Design the pin on which one end of a lift link turns. All distances are from the joint's middle plane, the same on both sides.

The link's fork has two steel plates from 45.5 to 55.5 mm, with eyes reamed to 25 mm. Between them, two 22205 bearings (25 mm bore) sit from 15 to 38 mm, with loose rings filling the gaps. Outside each plate lies a 5 mm washer with an 11 mm hole. The pin turns with the fork, and everything on it has to be clamped together from the ends.

The worst load is a 580 Nm couple that tilts the fork against the bearings. The pin is pushed in from one side, last of all, and must come out again for a bearing change. Forty a year.

A plain straight pin slides through both plates and both bearings from either side and can be clamped from both ends, so it has no head or shoulder. It is turned from C45 and ground to 24.99 mm, an easy push fit in 25 mm bores.

The couple reaches the fork plates, 101 mm apart between centres, as 5.7 kN on each. From there to a bearing's centre is 24 mm: 138 Nm, or 90 MPa in the pin, well inside what C45 carries.

The length is 110 mm, while the plates' outer faces are 111 mm apart. The pin therefore stops 0.5 mm short on each side, and the washers pull on the plates and not on the pin's ends.

Both ends are tapped M10, 20 mm deep, for the washers' screws. The threads end 35 mm from the middle, outside the bearings' centres at 26.5 mm, where the bending is already lower.

The part in build123d (millimetres):

```python
"""Pivot pin."""

import math
from build123d import *

lead_in = 0.5
shim_t = 0.5
pin_play = 0.01
undercut = (1.6, 0.3, 4)
bearing_22205 = (25, 52, 23)
link = 90
fork_half = link / 2 + shim_t
end_plate_t = 10
pin_tap = 10, 20  # thread and depth
UP = (0, 0, 1)
DOWN = (0, 0, -1)


def outline(*corners):
    """A face through corners (x, y), or (x, y, radius) where they are rounded."""
    points, ends = [Vector(c[0], c[1]) for c in corners], []
    with BuildSketch() as sketch:
        with BuildLine():
            for k, corner in enumerate(corners):
                here = points[k]
                if len(corner) == 2:
                    ends.append((here, here))
                    continue
                back, on = (points[k - 1] - here).normalized(), (points[(k + 1) % len(points)] - here).normalized()
                half = math.acos(back.dot(on)) / 2
                leg = corner[2] / math.tan(half)
                ends.append((here + back * leg, here + on * leg))
                ThreePointArc(ends[-1][0], here + (back + on).normalized() * (corner[2] / math.sin(half) - corner[2]), ends[-1][1])
            for (_, a), (b, _) in zip(ends, ends[1:] + ends[:1]):
                if (b - a).length > 1e-6:
                    Line(a, b)
        make_face()
    return sketch.sketch


def boss(start, way, d, length, mode=Mode.ADD):
    with Locations(Plane(start, z_dir=way)):
        Cylinder(d / 2, length, align=(Align.CENTER, Align.CENTER, Align.MIN), mode=mode)


def hole(start, way, d, depth):
    boss(start, way, d, depth, Mode.SUBTRACT)


def spun(*corners, on=Plane.XY, mode=Mode.ADD):
    """Revolves a half section (r, z) about the plane's normal."""
    revolve(on * (Plane.XZ * outline(*corners)), Axis(on.origin, on.z_dir), mode=mode)


def contour(z, steps, bore=False):
    """One side of a turned section as (r, z), from steps (diameter, up to z), with a lead-in on every edge. A step (d, z, d at its end) is a cone."""
    points, sign = [], 1 if bore else -1
    for k, (d, top, *cone) in enumerate(steps):
        before = steps[k - 1][-1 if len(steps[k - 1]) == 3 else 0] if k else None
        after = steps[k + 1][0] if k + 1 < len(steps) else None
        proud = lambda other: d and not cone and (other is None or sign * (other - d) >= 2 * lead_in)
        land = lambda other: other / 2 if other and abs(other - d) < 2.1 * lead_in else d / 2 + sign * lead_in
        points += [(land(before), z), (d / 2, z + lead_in)] if proud(before) else [(d / 2, z)]
        points += [(d / 2, top - lead_in), (land(after), top)] if proud(after) else [((cone or [d])[0] / 2, top)]
        z = top
    return [p for k, p in enumerate(points) if not k or p != points[k - 1]]


def shoulder_root(d, z, way, depth):
    """The rounded corner of a shoulder at z, from the shoulder on along the diameter d, which runs up (1) or down (-1) and is undercut so deep."""
    radius, _, width = undercut
    run_out = [(d / 2 - depth, z + way * (width - depth / math.tan(math.radians(15)))), (d / 2, z + way * width)] if depth else []
    return [(d / 2 - depth, z, radius), *run_out]


def turned(section, roots=()):
    """section: the lowest z, the outside's steps and the bore's steps."""
    z, outside, inside = section
    corners = {(d / 2, level): shoulder_root(d, level, way, depth)[::way] for d, level, way, depth in roots}
    spun(*[p for corner in contour(z, outside) for p in corners.get(corner, [corner])], *reversed(contour(z, inside or [(0, outside[-1][1])], bore=True)))


pin_d = bearing_22205[0] - pin_play
pin_end = fork_half + end_plate_t - 0.5
pivot_pin_section = (-pin_end, [(pin_d, pin_end)], None)
section = pivot_pin_section

with BuildPart() as part:
    turned(section)
    hole((0, 0, section[0]), UP, *pin_tap)
    hole((0, 0, section[1][-1][1]), DOWN, *pin_tap)

result = part.part
```
